This is the front shell of a vacuum oven's door. Behind it floats a glass pane, which four springs press rearward onto the chamber's gasket. Positions are in mm from the centre of the door's front face.

- Show the gasket's opening, 225 square, apart from its corners. Hide the pane's edge channels, which start 128 from centre.
- On the inner face stand four 8 mm spring rods at ±120 across, ±156 high, and four 7 mm posts at ±146, ±156.
- The channels' front lies 4 behind the datum and must be free to move 2 forward.
- Hinges: M6 screws in the left side face, 186 from centre, 14.5 back, at heights ±129 and ±168.
- Latch keeper: two M3 screws in the right side face, 186 from centre, 12.5 back, at heights ±3.75.
- A liner closes the back, its rear face 24 behind the datum.
- A steel stile, 30 wide and 1.5 thick, is welded inside the left rim, its rear face 21.7 behind the datum. It keeps that rim from folding under the hinges.
- The springs push forward with up to 130 N. The door weighs 4.5 kg.
- Users wipe it with alcohol.
- 500 a year.

The springs push this shell away from the oven, and only the hinges and one latch point hold it. The latch takes half of 130 N, 65 N, midway between rods 312 mm apart. Beside the window the sheet is 73.5 mm wide. Flat, it would bow 65 x 312³ / (48 x 210,000 x 10.6) = 18 mm. Rims 24 mm deep on all four sides stop that, and also house the pane and liner.

I laser-cut and bend it from 1.2 mm DC01 steel, weld the corners and powder coat it. At 500 a year a drawing die would not pay. The sheet leaves the pane's channels 2.8 mm of forward travel.

The window is 225 mm square with 18 mm corner radii. It matches the gasket's opening except in the corners, and covers the channels by 15.5 mm.

An M6 thread would get about one turn in this sheet, so the side holes take clinch nuts: 8.7 mm holes for the hinges and 4.2 mm for the keeper. Rods and posts need no holes, so the front's only openings are the window and a 2.4 mm square relief at each corner. The corner welds must fill these reliefs, to keep alcohol out.

CAD program (FreeCAD, mm):

```python
"""Door pan. Its front face is y = 0. Each corner is welded, and has a relief where two bends meet"""

import FreeCAD as App
import Part
from FreeCAD import Vector
import math

X, Y, Z = Vector(1, 0, 0), Vector(0, 1, 0), Vector(0, 0, 1)
SIDES = (-1, 1)
CLINCH = {3: (4.2, 6.3, 1.5), 4: (5.4, 7.9, 2), 6: (8.7, 11, 4)}  # hole, body, height
WIDTH = 372
HEIGHT = 572
HALF = WIDTH / 2
AXIS_Z = HEIGHT - HALF
DOOR_Y, DOOR_DEPTH = -37, 24
DOOR_T = 1.2  # every bend's inside radius is one thickness
WINDOW, WINDOW_R = 225, 18
HINGE_Y = -3
HINGE_Z = [AXIS_Z + s * 148.5 for s in SIDES]
BOLT_REACH = 19.5
BOLT_PITCH = 39
BOLT_Z = [z + s * BOLT_PITCH / 2 for z in HINGE_Z for s in SIDES]
KEEPER_SCREWS = [(-24.5, s * 3.75) for s in SIDES]


def drill(shape, points, way, d, depth):
    return shape.cut([Part.makeCylinder(d / 2, depth, Vector(*p), way) for p in points])


def flange(middle, length, out, up, height, t, wider=0):
    """A square bend and its leg. middle lies where the two outer faces would meet; out leads off the sheet, up along the leg."""
    middle = Vector(*middle)
    along = up.cross(out)
    half = length / 2 + wider

    centre = middle + (up - out) * (2 * t) - along * (length / 2)
    diagonal = (out - up) * math.sqrt(0.5)
    outer = [centre + d * (2 * t) for d in (out, diagonal, up * -1)]
    inner = [centre + d * t for d in (up * -1, diagonal, out)]
    profile = Part.Wire([
        Part.Arc(*outer).toShape(),
        Part.LineSegment(outer[2], inner[0]).toShape(),
        Part.Arc(*inner).toShape(),
        Part.LineSegment(inner[2], outer[0]).toShape(),
    ])
    bend = Part.Face(profile).extrude(along * length)

    corners = [(-half, 2 * t), (half, 2 * t), (half, height), (-half, height), (-half, 2 * t)]
    face = Part.Face(Part.makePolygon([middle + along * u + up * v for u, v in corners]))
    leg = face.extrude(out * -t)
    return bend.fuse(leg)


flat = WIDTH - 4 * DOOR_T
sheet = Part.makeBox(flat, DOOR_T, flat, Vector(-flat / 2, 0, -flat / 2))
window = Part.makeBox(WINDOW, DOOR_T, WINDOW, Vector(-WINDOW / 2, 0, -WINDOW / 2))
window = window.makeFillet(WINDOW_R, [e for e in window.Edges if abs(e.Length - DOOR_T) < 1e-6])
sheet = sheet.cut(window)

flanges = []
for s in SIDES:
    flanges.append(flange((s * HALF, 0, 0), flat, X * s, Y, DOOR_DEPTH, DOOR_T, wider=DOOR_T - 0.2))
    flanges.append(flange((0, 0, s * HALF), flat, Z * s, Y, DOOR_DEPTH, DOOR_T, wider=2 * DOOR_T - 0.2))
pan = sheet.multiFuse(flanges).removeSplitter()

pan = drill(pan, [(-HALF, HINGE_Y - BOLT_REACH - DOOR_Y, z - AXIS_Z) for z in BOLT_Z], X, CLINCH[6][0], DOOR_T)
pan = drill(pan, [(HALF, y - DOOR_Y, z) for y, z in KEEPER_SCREWS], X * -1, CLINCH[3][0], DOOR_T)

result = pan
Part.show(result)
```
